Needed: a prop for the rear of a lathe's deck where it overhangs the bed by 480 mm to the left. It also closes the base behind and holds two oil pipes. Measures in mm from the machine's left front corner at the floor (x right, y back, z up).
- Bed's left face x 480; M8 threads at y 1060, z 180 and 700.
- Deck's underside z 794; 600 N at the far left.
- End panel's flange lies on y 1156; M5 at x 16, z 150 and 750.
- Pipes pushed in from behind: 42.4 at x 400, z 418, inner end bent down 58; 21.3 at x 350, z 613, inner end bent down 100.
- Cable tray, top z 678, x 275–391, joins inside; its lines need x 285–445, 45 high.
- Pump hose: grommet neck 30, groove 4, at x 200, z 342. Drain hose 16 at x 170, z 575.
- Room: x 3–480, y 1000–1160, z 60–794.
- 300 a year.

Pipes with bent ends have to go through this wall, so their openings are slots and not round holes. The slot for the return pipe is 44 wide and 104 high, the one for the fill pipe 23 by 125. The bent end is to pass first, then the straight pipe lies at the top of its slot, where it is welded. Slots only 0.1 mm wider than a pipe of nominal size would be too tight: standard pipe may measure 42.9 and 21.8, which is 0.4 more than such slots, and its bend swells sideways too. Widths of 44 and 23 leave some 0.8 mm at each side of a nominal pipe, still close enough to weld, and the thickest pipe keeps at least 1.1 mm in all for the swelling of its bend.

The part is an angle of 4 mm S235, laser cut and bent once. Its face reaches from z 85 to the deck, which stands on the upper edge, so the plate carries in its own plane. A leg 116 deep is screwed to the bed. At the far end 600 N pull the face away from the bed with 600 × 475/520 = 550 N at the upper screw's height. The face stands 94 behind that screw, and the leg pries on the rim of an opening in the bed's face, 16 in front of it, so the screw takes up to 550 × 110/16 = 3.8 kN, still little for an M8.

Four millimetres suit the pump hose's grommet and hold the end panel's M5 threads. Above the cable tray an opening of 170 x 50 lets the lines in, and a hole of 26 passes the drain hose.

The part in FreeCAD (millimetres):

```python
"""Rear outrigger."""

import math

import FreeCAD as App
import Part
from FreeCAD import Vector

SHEET = 2
DECK_Z, DECK_T = 800, 6
BASE_Y = 1158
SKIRT_Z = 85
BED_X0 = 480
BED_TOP = DECK_Z - DECK_T
TANK_Z1 = 300
PUMP_AT = (200, 830)
RETURN_Z = 418
FILL_Z = 613
CLEARANCE = {3: 3.4, 4: 4.5, 5: 5.5, 6: 6.6, 8: 9, 10: 11, 12: 13.5, 16: 17.5}

REAR_RIGGER_SCREWS = [(1060, 180), (1060, 700)]  # M8, (y, z)
LEFT_PANEL_REAR_SCREWS = [(16, 150), (16, 750)]  # M5, (x, z)
TRUNK_Z = 678
OIL_ENTRY = (PUMP_AT[0], TANK_Z1 + 42)
DRAIN_ENTRY = (170, 575)


def folded(x0, x1, y0, y1, z0, z1, t):
    """A sheet bent once, with its outer faces on x1 and y1. Inside radius: t."""
    cx, cy = x1 - 2 * t, y1 - 2 * t  # the bend's axis
    c = math.sqrt(0.5)

    def bend(r):
        return Part.Arc(Vector(cx, cy + r, z0), Vector(cx + r * c, cy + r * c, z0), Vector(cx + r, cy, z0)).toShape()

    def line(a, b):
        return Part.LineSegment(Vector(*a, z0), Vector(*b, z0)).toShape()

    wire = Part.Wire([
        line((x0, y1), (cx, y1)),
        bend(2 * t),
        line((x1, cy), (x1, y0)),
        line((x1, y0), (x1 - t, y0)),
        line((x1 - t, y0), (x1 - t, cy)),
        bend(t),
        line((cx, y1 - t), (x0, y1 - t)),
        line((x0, y1 - t), (x0, y1)),
    ])
    return Part.Face(wire).extrude(Vector(0, 0, z1 - z0))


def bore(d, x, z):
    """A round cutter through the back wall."""
    return Part.makeCylinder(d / 2, 6, Vector(x, BASE_Y - 6, z), Vector(0, 1, 0))


def slot(d, x, z0, z1):
    """An upright slot cutter through the back wall, between two end centres."""
    r, y = d / 2, BASE_Y - 6
    wire = Part.Wire([
        Part.LineSegment(Vector(x + r, y, z0), Vector(x + r, y, z1)).toShape(),
        Part.Arc(Vector(x + r, y, z1), Vector(x, y, z1 + r), Vector(x - r, y, z1)).toShape(),
        Part.LineSegment(Vector(x - r, y, z1), Vector(x - r, y, z0)).toShape(),
        Part.Arc(Vector(x - r, y, z0), Vector(x, y, z0 - r), Vector(x + r, y, z0)).toShape(),
    ])
    return Part.Face(wire).extrude(Vector(0, 6, 0))


# Props the deck's overhang and closes the base behind
piece = folded(5, BED_X0, 1040, BASE_Y - SHEET, SKIRT_Z, BED_TOP, 4)

cutters = []
for x, z, d, drop in ((400, RETURN_Z, 44, 60), (350, FILL_Z, 23, 102)):  # for the pipes' bends; the pipes may measure 42.9 and 21.8
    cutters.append(slot(d, x, z - drop, z))
for y, z in REAR_RIGGER_SCREWS:
    cutters.append(Part.makeCylinder(CLEARANCE[8] / 2, 6, Vector(BED_X0 - 5, y, z), Vector(1, 0, 0)))
for x, z in LEFT_PANEL_REAR_SCREWS:
    cutters.append(bore(5, x, z))

trunk = Part.makeBox(170, 6, 50, Vector(280, BASE_Y - 6, TRUNK_Z))
corners = [e for e in trunk.Edges if e.BoundBox.YLength > 5]
cutters.append(trunk.makeFillet(10, corners))

cutters.append(bore(30, *OIL_ENTRY))
cutters.append(bore(26, *DRAIN_ENTRY))

result = piece.cut(cutters).removeSplitter()
Part.show(result)
```
